Two small lamps inside a vacuum switch show whether its switching points are reached, and people should see them from above and from behind. This part carries their light out and completes the case's corner. Datum: the case's upper rear corner, as if it were square. A 45° bevel cuts that corner off, about 4.85 mm down and forward, where the case is 15.2 mm wide. The bevelled wall is 1.5 mm thick. A slot passes through it with vertical sides, 2.4 mm front to back and 10 mm across, centred 3.1 mm forward of the datum and at mid-width. The circuit board's edge, with the lamps, is only 0.3 mm behind the wall. The case is ABS, and dust must stay out. No load beyond handling; 5 to 50 °C; 20,000 units a year, one in each.

Filling the cut-off corner with a see-through wedge gives the lamps two outer faces, one on top and one behind, so they show from both directions. It is injection moulded in smoked polycarbonate.

The wedge is 15.2 mm wide and 4.85 high, which brings it flush with the case. Its outer edges are rounded by 0.4 mm.

A stub of 2.3 × 9.9 mm reaches through the slot, with 0.05 mm of play on each side. It leads the light through the wall and places the window for gluing. Its sides are vertical like the slot's, so the window drops straight in from above. It ends flush with the wall's inner face, because the board is only 0.3 mm further on.

The slanted face round the stub is the glue area, with 2.6 mm of land at each end. Glue all round it keeps dust out, and with no load to carry, the window needs no clips or screws.

CAD program (CadQuery, mm):

```python
"""Lamp window, drawn where it sits in the case: x runs back from the case's open front,
z up from its underside, and y = 0 is mid-width. The brief's datum, the upper rear corner,
is at about x = 22.5, z = 70.35."""

import cadquery as cq

WIDTH = 15.5
CASE_L = 22.5
WALL = 1.5
EDGE = 0.4
DRAFT = 0.5
CASE_H, LAMP = 70.5, 5
LAMP_FACE = cq.Plane(
    origin=(CASE_L - LAMP / 2, 0, CASE_H - LAMP / 2), xDir=(1, 0, -1), normal=(1, 0, 1)
)


def light_guide(play):
    """The lamp window's stub, which passes through the case's slanted wall."""
    wall = (
        cq.Workplane(LAMP_FACE)
        .workplane(offset=-WALL)
        .box(4 * LAMP, 2 * WIDTH, WALL, centered=(True, True, False))
    )
    return (
        cq.Workplane("XY")
        .box(2.4 - play, 10 - play, 2 * LAMP)
        .translate(LAMP_FACE.origin - cq.Vector(0.6, 0, 0))
        .intersect(wall)
    )


outside = cq.Workplane(LAMP_FACE).box(
    4 * LAMP, 2 * WIDTH, 2 * LAMP, centered=(True, True, False)
)

window = (
    cq.Workplane("XY")
    .workplane(offset=CASE_H - LAMP)
    .rect(2 * CASE_L, WIDTH - 0.3)
    .extrude(LAMP - 0.15, taper=DRAFT)
    .edges("not <Z")
    .fillet(EDGE)
    .intersect(outside)
    .union(light_guide(0.1))
)

result = window
```
